Two cables enter a terminal box side by side. One piece must hold both against a pull of 150 N and connect their folded-back screens to earth. Positions are taken from the axis of the single M4 screw that draws it up.

- Power cable, 12 to 15 in diameter, centred 11.6 to one side; feedback cable, 7 to 8.8, centred 8.3 to the other.
- Each cable lies in a round seat in the lid. Depending on their sizes, the faces to be pressed lie 0.5 to 3.5 below the screw's boss, and not at the same level.
- Screw force 500 N.
- The lid is 33.5 wide inside; its middle is 3.3 from the screw, toward the power cable.
- No edge may cut a sheath. Damp air is possible while the box is open.
- 6,000 a year.

One screw between two cables works as a balance: a straight bar rocks until both are pressed, as far as its hole lets it. While the screw's head bears at the hole's middle, the lever arms share the 500 N as 208 N on the power cable and 292 N on the feedback cable. Each is gripped on two faces, so the power cable needs a friction of 150/(2 x 208) = 0.36, which a pull test must confirm.

The bar is 32 mm long. It covers both cables at their largest and still fits between the lid's walls. It is 12 mm wide and 4 thick. At the 4.8 mm hole the bending moment is 208 x 11.6 = 2,410 N mm on 19.2 mm³, or 126 MPa. At 2 mm thickness that would be 500 MPa, above S355's yield.

Unequal cables tilt the bar. A power cable of 15 beside a feedback cable of 7 puts the faces 3.5 and 0.5 below the boss: 3 in 19.9, or 8.6°. A 4.5 mm hole through 4 mm would bind on the M4 screw at 6.7°; the 4.8 mm hole allows 10°.

On a flat underside, once the bar tilts, the screw's flat 8 mm head would bear on its rim, up to 4 mm toward the lower face. With cables of 12 and 8.8, whose faces lie 0.5 and 2.3 below the boss, that would leave the power cable 500 x 4.3/19.9 = 108 N, and it would need a friction of 0.69. The underside therefore slopes away at 10° for 5 mm to each side of a line across the bar through the hole's middle, so that the head bears on that ridge.

So it is flat bar, sawn to length, drilled once, 3.3 mm off its middle, and milled for the ridge. No die is needed. Tumbling rounds the edges, and zinc keeps the contact with the screens clean.

The model, in OpenSCAD:

```openscad
// Cable clamp. Rocks on its screw and presses both cables, with their braids folded back, into the lid's cradle: strain relief and screen contact.
//
// The origin is the middle of the bar's lower face, not the screw's axis: that lies 3.3 toward +y, the feedback cable's side. +z points into the lid.

$fn = 96;
eps = 0.01;

GRIP_AT = [-32, 3.3];
GRIP_BAR = [12, 32, 4];
GRIP_HOLE = 4.8; // lets the bar tilt by 10 degrees on its M4 screw
RIDGE_REACH = 5; // the slopes beside the ridge, at 10 degrees
RIDGE_FALL = 0.9;

// the underside slopes away from a ridge through the hole's middle, where the screw's head bears however the bar tilts
module bar_profile() {
    polygon([
        [-GRIP_BAR[1] / 2, 0],
        [GRIP_AT[1] - RIDGE_REACH, 0],
        [GRIP_AT[1] - RIDGE_REACH, RIDGE_FALL],
        [GRIP_AT[1], 0],
        [GRIP_AT[1] + RIDGE_REACH, RIDGE_FALL],
        [GRIP_AT[1] + RIDGE_REACH, 0],
        [GRIP_BAR[1] / 2, 0],
        [GRIP_BAR[1] / 2, GRIP_BAR[2]],
        [-GRIP_BAR[1] / 2, GRIP_BAR[2]],
    ]);
}

module bar() {
    difference() {
        rotate([90, 0, 90])
            linear_extrude(height = GRIP_BAR[0], center = true)
                bar_profile();
        translate([0, GRIP_AT[1], -eps])
            cylinder(d = GRIP_HOLE, h = GRIP_BAR[2] + 2 * eps);
    }
}

bar();
```
